This hub takes the torque of a hydraulic motor to a track sprocket: 700 N m for long spells, 875 N m at the relief valve, in both directions.

Measure from the sprocket's inboard face. The motor's shaft comes from inboard, 32 mm across and 56 mm long, with its shoulder 58 mm from that face. Its key is 10 mm wide and 45 mm long with round ends, and stands 3 mm proud. The sprocket is 20 mm thick, with a 50.4 mm bore and six 11 mm holes on an 88 mm circle.

Against the sprocket's outboard face lies a stub shaft's 12 mm flange. Its spigot, 31.97 mm across and 15 mm long, points inboard and must run true with the motor. M10 × 45 bolts come through both from outboard. Expect mud and shock. 300 a year.

The key decides the material. At 875 N m it pushes with 875 / 0.016 = 55 kN on 35 × 3 mm of straight flank, about 520 MPa. That would crush plain carbon steel, so the hub is turned from heat-treated 42CrMo4 bar.

One 32 mm bore runs right through. The motor's shaft fills it from one end and the stub's spigot from the other, so both are centred by the same cut. The keyway also runs through, which suits broaching, and leaves 8.7 mm of wall in the 56 mm barrel.

A 50 mm pilot carries the sprocket. It is 19.5 mm long, half a millimetre short, so that the stub's flange clamps the sprocket and not the pilot. The 112 mm flange is 12 mm thick and tapped M10 at six places. The bolts have 45 − 12 − 20 = 13 mm left for it, so they use its whole thread.

The model, in OpenSCAD:

```openscad
// Sprocket hub.

$fn = 192;
eps = 0.01;

LEAD_IN = 0.5;
// DIN 6885 key for the 32 mm shaft: width, depth in hub
KEY_W = 10;
KEY_HUB_DEPTH = 3.3;
SPROCKET_T = 20;
SPROCKET_PCD = 88;
SPROCKET_PILOT = 50;
SPROCKET_FLANGE_D = 112;
SPROCKET_HUB_D = 56;
SPROCKET_HUB_L = 58;
SPROCKET_FLANGE_T = 12;
MOTOR_SHAFT = 32;

function point(c) = [c[0] / 2, c[1]];
function toward(p, q, d) = p + d * (q - p) / norm(q - p);

// A round piece, from (diameter, z); a third number chamfers that corner.
module turned(corners) {
    n = len(corners);
    rotate_extrude()
        polygon([
            for (i = [0 : n - 1])
                let (c = corners[i],
                     p = point(c),
                     before = point(corners[(i + n - 1) % n]),
                     after = point(corners[(i + 1) % n]))
                each len(c) > 2
                    ? [toward(p, before, c[2]), toward(p, after, c[2])]
                    : [p]
        ]);
}

// An open keyway on the +x side of a bore along z.
module keyway(shaft) {
    translate([0, -KEY_W / 2, -200])
        cube([shaft / 2 + KEY_HUB_DEPTH, KEY_W, 400]);
}

// Keyed on the motor's shaft; its bore also centres the stub. Origin: the face that the sprocket lies on.
module sprocket_hub() {
    difference() {
        turned([
            [MOTOR_SHAFT, -SPROCKET_HUB_L, LEAD_IN],
            [SPROCKET_HUB_D, -SPROCKET_HUB_L, 1],
            [SPROCKET_HUB_D, -SPROCKET_FLANGE_T],
            [SPROCKET_FLANGE_D, -SPROCKET_FLANGE_T, 1],
            [SPROCKET_FLANGE_D, 0, 1],
            [SPROCKET_PILOT, 0],
            [SPROCKET_PILOT, SPROCKET_T - 0.5, 1],
            [MOTOR_SHAFT, SPROCKET_T - 0.5, LEAD_IN]
        ]);
        keyway(MOTOR_SHAFT);
        for (i = [0 : 5])
            rotate([0, 0, 30 + i * 60])
                translate([SPROCKET_PCD / 2, 0, -SPROCKET_FLANGE_T - eps])
                    cylinder(r = 5, h = SPROCKET_FLANGE_T + 2 * eps);  // M10
    }
}

sprocket_hub();
```
